A stack of bearings in a steel tube needs closing and clamping from above. Take the top face of the uppermost bearing as zero.

The tube has an external M27 × 1 thread from -9 to -1, where the tube ends. The bearing is 22 outside and 10 bore. Press only on its outer ring, outside 19.5 mm diameter; the seal and inner ring must stay free. A 10 mm shaft comes up through your part at 5,820 rpm and pushes the bearing upwards with 104 N.

Wood chips and dust fall on it from above. The gap between the neighbouring heads is 33 mm. The tool for tightening, to 3.5 N m, comes from above. We build 1,200 units a year, one in each.

The cap is a turned C45 cup, 30 across and 11 high, blackened. Its floor meets the bearing at zero, 1 mm above the tube's end, so tightening always loads the outer ring. Inside 19.5 mm the floor is cut back 0.5, which keeps it off the seal and the inner ring.

The shaft passes through a 10.4 mm hole. That leaves 0.2 a side: no rubbing, and little room for chips.

There are 5 mm of M27 thread, then a 2 mm relief so the threading tool can run out before the floor. The wall outside the thread is 1.5. For tightening from above, the top has two 2.2 mm holes on a 23 mm circle for a pin spanner. The top outer edge has a 2 mm round.

The part in CadQuery (millimetres):

```python
"""Neck cap. Clamps the bearings' outer rings in the tube.

z = 0 is the cap's open lower end; the brief's zero, the top face of the uppermost bearing, is at z = 7.
"""

from math import radians, tan
import cadquery as cq

BREAK = 0.3
NECK_M = 27
NECK_D = 30
CAP_H = 11
CAP_ROUND = 2
CAP_TOP, CAP_HOLE = 4, 10.4
LIP_D = 19.5
THREAD_RELIEF = 2
CAP_FLOOR, CAP_RELIEF_D = CAP_H - CAP_TOP, NECK_M + 0.3
CLEAR = 0.5  # keeps the cap off the bearing's seal
PIN_D = 2.2
PIN_DEPTH = 2.4
PIN_CIRCLE = 23  # keeps the pin holes clear of the round on the top edge


def section(*corners):
    """Half section of a turned piece from (diameter, z) corners."""
    return cq.Workplane("XZ").polyline([(d / 2, z) for d, z in corners]).close()


def point(d):
    """Height of a 118 degree drill point."""
    return d / 2 / tan(radians(59))


def drilled(d, depth):
    """A blind hole from z = 0 down."""
    return section((0, 0), (d, 0), (d, -depth), (0, -depth - point(d))).revolve(360, (0, 0, 0), (0, 1, 0))


cap = (
    section(
        (NECK_M, 0), (NECK_D - 2 * BREAK, 0), (NECK_D, BREAK), (NECK_D, CAP_H), (CAP_HOLE, CAP_H),
        (CAP_HOLE, CAP_FLOOR + CLEAR), (LIP_D, CAP_FLOOR + CLEAR), (LIP_D, CAP_FLOOR), (CAP_RELIEF_D, CAP_FLOOR),
        (CAP_RELIEF_D, CAP_FLOOR - THREAD_RELIEF), (NECK_M, CAP_FLOOR - THREAD_RELIEF))
    .revolve(360, (0, 0, 0), (0, 1, 0))
    .faces(">Z").edges(cq.selectors.RadiusNthSelector(-1)).fillet(CAP_ROUND)
)
for x in (PIN_CIRCLE / 2, -PIN_CIRCLE / 2):
    cap = cap.cut(drilled(PIN_D, PIN_DEPTH).translate((x, 0, CAP_H)))  # for a pin spanner

result = cap
```
